A drone's rotor sits on a short boom that leaves a fork; the fork's apex is the datum for all distances along it. Two clamps, each 7 mm long and bored 20 mm, hold the boom at 36 and 72 mm, and two more like them at 318 and 374 mm carry the motor, whose axis stands at 346 mm; 2 mm spring pins enter from above at 72 and 318 mm, so that the motor stands upright. The rotor lifts with up to 24 N and turns against 0.42 N m, outdoors, and the boom's inner end must stay at least 15 mm from the apex to clear its neighbour. Yearly need: 960.

With the outside fixed at 20 mm by the clamps, the wall and length are what I can choose. Drawn 7075-T6 tube with a 0.6 mm wall, sawn and anodised, weighs about 37 g.

The highest moment is at the clamp at 72 mm: 24 N × 274 mm = 6.6 N m. Over a section modulus of 172 mm³ that is 38 MPa. The pin's hole lies there too and may triple it locally to 115 MPa, still far below yield. The motor end bends about 1.3 mm.

The tube runs from 22 to 383 mm, 361 mm in all. That clears the apex and leaves at least 5 mm of tube beyond the end clamps.

Both 2 mm holes go through the upper wall only. They are drilled in one jig, because any twist between them would tilt the rotor.

The model, in CadQuery:

```python
"""Branch: the boom, drawn from its inner end, which lies 22 mm from the fork's apex; z runs outward along it, and -x is up."""

import cadquery as cq

PIN_D = 2
BRANCH_D, BRANCH_WALL, BRANCH_X = 20, 0.6, (22, 383)
MOTOR_X = 346
BRANCH_CLAMP_X = (36, 72)
MOTOR_CLAMP_X = 28


def tube(d, wall, length):
    return cq.Workplane("XY").circle(d / 2).circle(d / 2 - wall).extrude(length)


MOTOR_PIN_X = MOTOR_X - MOTOR_CLAMP_X
BRANCH_HOLES = [(x - BRANCH_X[0], -1, PIN_D) for x in (BRANCH_CLAMP_X[1], MOTOR_PIN_X)]
d = BRANCH_D
wall = BRANCH_WALL
ends = BRANCH_X
holes = BRANCH_HOLES

part = tube(d, wall, ends[1] - ends[0])
for z, side, size in holes:
    part = part.cut(cq.Workplane("YZ").center(0, z).circle(size / 2).extrude(side * d))

result = part
```
